Join the robot's forearm to the reducer that rolls it. The datum is the reducer's output face, with z toward the forearm.

Reducer: the output is 54 mm across, with eight M3 threads on a 40 circle, 6.5 deep. It stands 3 mm proud of a fixed body 64 across. The fixed flange, 84 across, has its face at z = −13, and eight screw heads of 5.5 mm stand on it on a 74 circle, up to z = −10. Dirt must not settle there.

Forearm: its face lies at z = 12, with a 56 mm pilot bore 3.5 deep, four holes for M5 on a 70 circle, and a 5 mm dowel on that circle. A cable tube of 17 mm passes through the middle; its flange is held by two M3 on a 25 circle.

Loads: 190 N m of bending and 34 N m of torque at peak. Keep it light. 1,000 a year.

The two bolt circles, 40 and 70, cannot share screws, so this part takes two sets, both from the forearm's side: first the M3 into the reducer, then the M5 through the forearm into its own threads. It is round throughout, and I turn it from 6061-T6 bar and anodise it black.

A recess 2 mm deep centres it on the 54 mm output and still leaves 1 mm to the fixed body. On the other side a 56 mm spigot, 3 high, centres the forearm. Eight counterbored holes take the M3 screws. The most loaded one sees 4 × 190/(8 × 0.040) = 2.4 kN, and a class 12.9 M3 holds 4.9 kN. The four M5 threads run through 14 mm of metal, which suits aluminium.

The outside is 84 mm, flush with the reducer's flange. From it a thin skirt reaches back over the screw heads and stops 0.6 mm short of the fixed flange, which keeps most dirt out. Its 81 mm inside clears the heads by 0.75 mm.

The part in CadQuery (millimetres):

```python
"""Collar."""

import math
import cadquery as cq

LEAD = 0.5  # lead-in chamfer
PLAY = 0.03  # off the diameter of a spigot
PITCH = {3: 0.5, 4: 0.7, 5: 0.8, 6: 1, 8: 1.25}
CLEAR = {3: 3.4, 4: 4.5, 5: 5.5, 6: 6.6}
DOWEL_D = 5
DOWEL_L = 12
OUTPUT_PILOT = 3
J4_FLANGE_T, J4_OUT, J4_OUT_H, J4_OUT_PCD, J4_OUT_N, J4_OUT_M = 7, 54, 20, 40, 8, 3  # out_h: from the flange's seat
BAND_L, COLLAR_D, COLLAR_SKIRT, COLLAR_RECESS = 32, 84, 81, 2
ROOT_PCD = 70
ROOT_PILOT = 56
TUBE_D = 17
TUBE_PCD = 25
TUBE_M, TUBE_THREAD = 3, 7.5


def turned(*points):
    """A body of revolution about z from its (radius, z) corners."""
    return cq.Workplane("XZ").polyline(points).close().revolve(360, (0, 0), (0, 1))


def blind_hole(d, depth, pilot_d, pilot_depth):
    """A tapped or reamed hole down from the origin, with the drill that goes before it."""
    tip = pilot_d / 2 * math.tan(math.radians(20))
    return turned(
        (0, 0),
        (d / 2, 0),
        (d / 2, -depth),
        (pilot_d / 2, -depth),
        (pilot_d / 2, -pilot_depth),
        (0, -pilot_depth - tip),
    )


COLLAR_T = BAND_L - J4_OUT_H  # origin on the reducer's output face
COLLAR_RIM = J4_FLANGE_T + 0.6 - J4_OUT_H
COLLAR_TOP = COLLAR_T + OUTPUT_PILOT
COLLAR_OUTSIDE = [
    ((ROOT_PILOT - PLAY) / 2 - LEAD, COLLAR_TOP),
    ((ROOT_PILOT - PLAY) / 2, COLLAR_TOP - LEAD),
    ((ROOT_PILOT - PLAY) / 2, COLLAR_T),
    (COLLAR_D / 2, COLLAR_T),
    (COLLAR_D / 2, COLLAR_RIM),
]
COLLAR_INSIDE = [
    (COLLAR_SKIRT / 2, COLLAR_RIM),
    (COLLAR_SKIRT / 2, -COLLAR_RECESS),
    (J4_OUT / 2 + LEAD, -COLLAR_RECESS),
    (J4_OUT / 2, LEAD - COLLAR_RECESS),
    (J4_OUT / 2, 0),
]
SLEEVE_SEAT = [
    (TUBE_D / 2, 0),
    (TUBE_D / 2, COLLAR_TOP - LEAD),
    (TUBE_D / 2 + LEAD, COLLAR_TOP),
]

band = turned(*COLLAR_OUTSIDE, *COLLAR_INSIDE, *SLEEVE_SEAT)

# reducer screws, counterbored
band = (
    band.copyWorkplane(cq.Workplane("XY", origin=(0, 0, COLLAR_TOP)))
    .polarArray(J4_OUT_PCD / 2, 22.5, 360, J4_OUT_N)
    .cboreHole(CLEAR[J4_OUT_M], 6, 4)
)

# forearm screws
band = (
    band.copyWorkplane(cq.Workplane("XY", origin=(0, 0, COLLAR_T)))
    .polarArray(ROOT_PCD / 2, 45, 360, 4)
    .hole(5)
)

# sleeve screws
sleeve_screw = blind_hole(
    TUBE_M, TUBE_THREAD, TUBE_M - PITCH[TUBE_M], TUBE_THREAD + 3 * PITCH[TUBE_M]
)
for x in (TUBE_PCD / 2, -TUBE_PCD / 2):
    band = band.cut(sleeve_screw.translate((x, 0, COLLAR_TOP)))

# dowel
dowel = blind_hole(DOWEL_D, DOWEL_L / 2, DOWEL_D - 0.2, DOWEL_L / 2 + 1)
band = band.cut(dowel.translate((0, -ROOT_PCD / 2, COLLAR_T)))

result = band
```
